A mecanum wheel has two steel discs that hold its rollers between them. Design the core that keeps the discs apart and in line. Distances are from the middle of the wheel's width.
- Disc inner faces at ±25; each disc is 2.5 thick with a 24.3 centre hole.
- Six M4 bolts on a 47.5 circle run through discs and core into the axle's flange on the inner side.
- The axle's 23.96 spigot passes through the inner disc and reaches 4 past it. Nothing else centres the outer disc.
- Both discs must keep their angle to each other, or the roller pins won't line up. Each has two 4 mm holes on a 33 circle, 120 degrees apart, in line with bolts, for pins 10 long.
- Rollers leave 110 mm of diameter free.
- Peak torque 12 N m, wheel load 300 N.
- 400 a year, indoor use.

Everything here is round and concentric, so it is turned from 6061 bar in two chuckings and drilled in a jig. The body is 58 across and 50 long, which leaves 3 mm of metal outside the bolt holes.

The inner end has a 24 mm bore for the axle's spigot. The bore runs on to 46 mm deep to save weight and leaves a closed outer end. There a 24 mm spigot, 2.5 high, centres the outer disc.

Each face has two 4 mm holes for the spring pins, 8.5 deep. They fix both discs' angles before the bolts go in, so the pin holes of all rollers line up. The torque itself is light work for the bolts: 12 / (6 x 0.02375) = 84 N each.

Six 12 mm holes between the bolts take out more weight. They leave 2.5 mm to the rim and to the bore.

CAD program (build123d, mm):

```python
"""Wheel drum."""

import math
from dataclasses import dataclass, replace
from build123d import *

WHEEL_HALF = 27.5
PLATE_T = 2.5
WHEEL_CIRCLE = 47.5
SPRING_PIN, SPRING_PIN_CIRCLE = (4, 10), 33  # two clock each plate on the drum
DRUM_D = 58
SPIGOT_D = 24
DRUM_HOLES = (41, 12)
CUT = Mode.SUBTRACT
Z = Vector(0, 0, 1)
PITCHES = {2.5: 0.45, 3: 0.5, 4: 0.7, 5: 0.8, 6: 1.0}
CLEARANCES = {2.5: 2.9, 2.9: 3.4, 3: 3.4, 4: 4.5, 5: 5.5, 6: 6.6}
CAP_HEADS = {2.5: 4.5, 3: 5.5, 4: 7, 5: 8.5, 6: 10}


def outline(corners, plane=Plane.XY):
    """A face through corners (u, v), or (u, v, radius) where they are rounded."""
    turning = sum(a[0] * b[1] - a[1] * b[0] for a, b in zip(corners, [*corners[1:], corners[0]]))
    with BuildSketch(plane) as sketch:
        Polygon(*[c[:2] for c in (corners if turning > 0 else corners[::-1])], align=None)
        for c in corners:
            if len(c) > 2 and c[2]:
                fillet(sketch.vertices().sort_by_distance(c[:2])[0], c[2])
    return sketch.sketch


def ring(diameter, count, z=0.0, start=0):
    return [(diameter / 2 * math.cos(t), diameter / 2 * math.sin(t), z) for k in range(count) for t in [math.radians(start + 360 * k / count)]]


def facing(origin, normal, x=None):
    return Plane(origin, x_dir=x, z_dir=normal).location


def rod(diameter, z0, z1, places=(Location(),), mode=Mode.ADD):
    with Locations(*[at * Pos(0, 0, (z0 + z1) / 2) for at in places]):
        Cylinder(diameter / 2, abs(z1 - z0), mode=mode)


def turned(profile, at=Location(), mode=Mode.ADD):
    """Revolves a profile of (radius, z) about the place's z."""
    revolve(outline(profile, Plane(at * Plane.XZ.location)), Axis(at), mode=mode)


@dataclass
class Screws:
    """A set of like screws: grip is what they clamp, way points out of the work, points lie under the heads.

    Button heads, of which this drum has none, are bought with a nylon patch, because thread lock can crack ABS parts.
    """
    head: str
    d: float
    length: float
    grip: float
    way: Vector
    points: list

    @property
    def name(self):
        size = f"{self.d:g}x{self.length:g}"
        lock = "nylon patch" if self.head == "Button" else "thread lock"
        return f"Tapping screw {size}" if self.head == "Tapping" else f"{self.head} screw M{size} with {lock}"

    @property
    def places(self):
        return [facing(p, self.way) for p in self.points]

    @property
    def depth(self):
        return self.length + math.ceil(7 * PITCHES.get(self.d, 0.5)) / 2

    def at(self, place):
        return replace(self, way=(place * Pos(self.way)).position - place.position, points=[(place * Pos(p)).position for p in self.points])

    def threads(self, place=Location()):
        """The tapped holes, as a bought part lists them."""
        moved = self.at(place)
        return [{"male": False, "d": self.d, "pitch": PITCHES[self.d], "from": Vector(p) - moved.way * self.grip, "to": Vector(p) - moved.way * self.depth} for p in moved.points]


def clear(screws, counterbore=0.0):
    """Clearance holes, countersunk or counterbored for the heads."""
    r, head = CLEARANCES[screws.d] / 2, 1.12 * screws.d + 0.05
    rod(2 * r, -screws.grip, 0, screws.places, CUT)
    if screws.head == "Countersunk":
        with Locations(*screws.places):
            Cone(r, head, head - r, align=(Align.CENTER, Align.CENTER, Align.MAX), mode=CUT)
    if counterbore:
        rod(CAP_HEADS.get(screws.d, 5.5) + 0.7, 0, counterbore, screws.places, CUT)


DRUM_HALF = WHEEL_HALF - PLATE_T
WHEEL_BOLTS = Screws("Cap", 4, 60, 2 * WHEEL_HALF, Z, ring(WHEEL_CIRCLE, 6, WHEEL_HALF))
SPRING_PINS = [Pos(p) for p in ring(SPRING_PIN_CIRCLE, 3, WHEEL_HALF)[1:]]
INNER_PLATE = Rot(180, 0, 0)
DRUM_PROFILE = [(SPIGOT_D / 2 - 0.4, WHEEL_HALF), (SPIGOT_D / 2, WHEEL_HALF - 0.4), (SPIGOT_D / 2, DRUM_HALF), (DRUM_D / 2, DRUM_HALF), (DRUM_D / 2, -DRUM_HALF)], [(SPIGOT_D / 2 + 0.5, -DRUM_HALF), (SPIGOT_D / 2, 0.5 - DRUM_HALF), (SPIGOT_D / 2, DRUM_HALF - 4)]

with BuildPart() as part:
    turned([(0, DRUM_HALF - 4), *DRUM_PROFILE[1][::-1], *DRUM_PROFILE[0][::-1], (0, WHEEL_HALF)])
    rod(DRUM_HOLES[1], -DRUM_HALF, DRUM_HALF, [Pos(p) for p in ring(DRUM_HOLES[0], 6, 0, 30)], CUT)
    r, depth = SPRING_PIN[0] / 2, SPRING_PIN[1] + 1
    for at in (*SPRING_PINS, *[INNER_PLATE * pin for pin in SPRING_PINS]):
        turned([(0, -depth - 0.6 * r), (r, -depth), (r, 0), (0, 0)], at, CUT)
    clear(WHEEL_BOLTS)

result = part.part
```
